A robot's front bumper slides back 3 mm, and a flank can go in by 1.6 mm. This part, fixed under the bumper's front and left side, guides it and keeps it from being pulled up off the chassis if someone lifts the robot by it (28 N).

Origin on the floor under the wheel axle, x forward, y left, mm. Angles and radii are about (6, 0).

- Bumper lugs with pilots for 2.2 screws: seats at z 24.3, radius 143.3, at 88, 52, 17.5 and -17.5 degrees. The bumper's lower edge is at z 22, inner radius 146.5, outer radius 149.
- Chassis plate: z 23 to 25.5, front radius 136.5, but 143 within 13 degrees of straight ahead. Two slots in it, 4.2 wide, run from x 134.4 to 142.1 at y ±26.
- Fixed underside skirt inside radius 130.5.
- Fixed sensor sleeves, 21.5 x 9.5, pass down at (140.5, 0), long side across, and at (52, 130), turned -14 degrees.
- Wheel housing: keep y above 129 behind x 72.
- 200,000 a year.

This is a flat curved band, so I mould it in ABS, 1.8 mm thick, from z 20.9 to 22.7.

Its inner edge is at radius 134. That puts 2.5 mm of it under the chassis plate, which holds the bumper down, and leaves 3.5 mm to the skirt, or 0.5 mm with the bumper fully pressed. The gap to the plate above is 0.3 mm.

Two pegs of 4 mm diameter rise through the chassis slots. They guide the stroke, and the slots' front ends stop the bumper's return.

Bosses at the four screws reach the lugs' seats, and counterbores sink the heads. Lifting by the bumper brings 28 / 4 = 7 N to each screw on average. The plate's edge bears 143.3 - 136.5 = 6.8 mm inside the screws, and each boss pries about its outer rim, 3.1 mm outside them, so a screw is pulled by 7 x (6.8 + 3.1) / 3.1 = 22 N. A 2.2 screw in plastic holds that easily; the band's own bending in that case is still to be tested.

The cut-outs round the sensor sleeves are stretched by the stroke, and the left one by the sideways sway too. That one leaves a narrow neck, so the band is widened outward there, under the bumper's edge.

The part in FreeCAD (millimetres):

```python
"""Long strip."""

import math
import FreeCAD as App
import Part
from FreeCAD import Vector

DRAFT = 0.6  # on every wall over 3 deep
SMALL_CLEAR = 2.4
BUMPER_R, BUMPER_CENTRE = 149, (6, 0)
BUMPER_END = -2
BUMPER_FOOT, BUMPER_TRAVEL, BUMPER_SWAY = 22, 3, 1.6  # a touch on a flank turns it about one peg, and that flank goes in by the sway
FLOOR_TOP = 25.5
STRIP_R, STRIP_Z = (134, 146.45), (20.9, 22.7)
STRIP_SCREW_R, STRIP_SCREWS = 143.3, (88, 52, 17.5, -17.5)
STRIP_SEAT = 24.3
BUMPER_PEG = (140, 26)
CLIFFS = [((140.5, 0), 90), ((52, 130), -14)]
CLIFF_SIZE = (19, 7)
CASTER = (113, 0)
CASTER_POCKET_R = 22.2


def polar(r, angle, about=(0, 0), z=0):
    return Vector(about[0] + r * math.cos(math.radians(angle)), about[1] + r * math.sin(math.radians(angle)), z)


def sector(r0, r1, a0, a1, about, z0, z1):
    mid = (a0 + a1) / 2
    outer = [polar(r1, a, about, z0) for a in (a0, mid, a1)]
    inner = [polar(r0, a, about, z0) for a in (a1, mid, a0)]
    wire = Part.Wire([
        Part.Arc(*outer).toShape(),
        Part.LineSegment(outer[2], inner[0]).toShape(),
        Part.Arc(*inner).toShape(),
        Part.LineSegment(inner[2], outer[0]).toShape(),
    ])
    return Part.Face(wire).extrude(Vector(0, 0, z1 - z0))


def belt(corners, r, at, angle, z0, z1):
    """The prism of a belt laid round equal circles at the corners, turned by angle and moved to at."""
    place = App.Placement(Vector(at[0], at[1], z0), App.Rotation(Vector(0, 0, 1), angle))
    points = [place.multVec(Vector(x, y, 0)) for x, y in corners]
    face = Part.Face(Part.makePolygon(points + points[:1]))
    return face.makeOffset2D(r).extrude(Vector(0, 0, z1 - z0))


def cylinders(d, places, z0, z1):
    return [Part.makeCylinder(d / 2, z1 - z0, Vector(p.x, p.y, z0)) for p in places]


first = -21
last = 95

places = [polar(STRIP_SCREW_R, a, BUMPER_CENTRE) for a in STRIP_SCREWS]
thickness = STRIP_Z[1] - STRIP_Z[0]

(front, way), (side, angle) = CLIFFS
u, v = (size / 2 - 1 for size in CLIFF_SIZE)
front_corners = [(-u, -v - BUMPER_TRAVEL), (u, -v - BUMPER_TRAVEL), (u, v), (-u, v)]
side_corners = [(-u - BUMPER_SWAY, -v), (u + BUMPER_TRAVEL, -v), (u + BUMPER_TRAVEL, v + 0.7), (u + BUMPER_SWAY, v + BUMPER_SWAY), (-u - BUMPER_SWAY, v + BUMPER_SWAY)]
gaps = [
    belt(front_corners, 1 + 1.7, front, way, *STRIP_Z),
    belt(side_corners, 2.6, side, angle, *STRIP_Z),
]

strip = sector(*STRIP_R, first, last, BUMPER_CENTRE, *STRIP_Z)
strip = strip.common(Part.makeBox(200 - (BUMPER_END + 0.5), 400, thickness, Vector(BUMPER_END + 0.5, -200, STRIP_Z[0])))
for gap in gaps:
    strip = strip.cut(gap)
strip = strip.cut(Part.makeCylinder(CASTER_POCKET_R + 6, thickness, Vector(*CASTER, STRIP_Z[0])))
strip = strip.cut(Part.makeBox(102, 129.5, thickness, Vector(-30, 0, STRIP_Z[0])))

start, end = sorted(STRIP_SCREWS[:2])
neck = sector(STRIP_R[1] - 0.5, BUMPER_R - 0.9, start + 2, end - 2, BUMPER_CENTRE, STRIP_Z[0], BUMPER_FOOT - 0.05)  # widens the neck beside the cliff sensor, under the bumper's edge
strip = strip.multiFuse([neck] + cylinders(6.2, places, STRIP_Z[1], STRIP_SEAT)).removeSplitter()

for hole in cylinders(4.3, places, STRIP_Z[0], STRIP_Z[1] + 0.1) + cylinders(SMALL_CLEAR, places, STRIP_Z[0], STRIP_SEAT):
    strip = strip.cut(hole)

peg_height = FLOOR_TOP + 0.6 - STRIP_Z[1]
peg_tip = 2 - peg_height * math.tan(math.radians(DRAFT))
pegs = [Part.makeCone(2, peg_tip, peg_height, Vector(BUMPER_PEG[0], s * BUMPER_PEG[1], STRIP_Z[1])) for s in (1, -1)]  # they run in the chassis' slots
strip = strip.multiFuse(pegs).removeSplitter()

result = strip
Part.show(result)
```
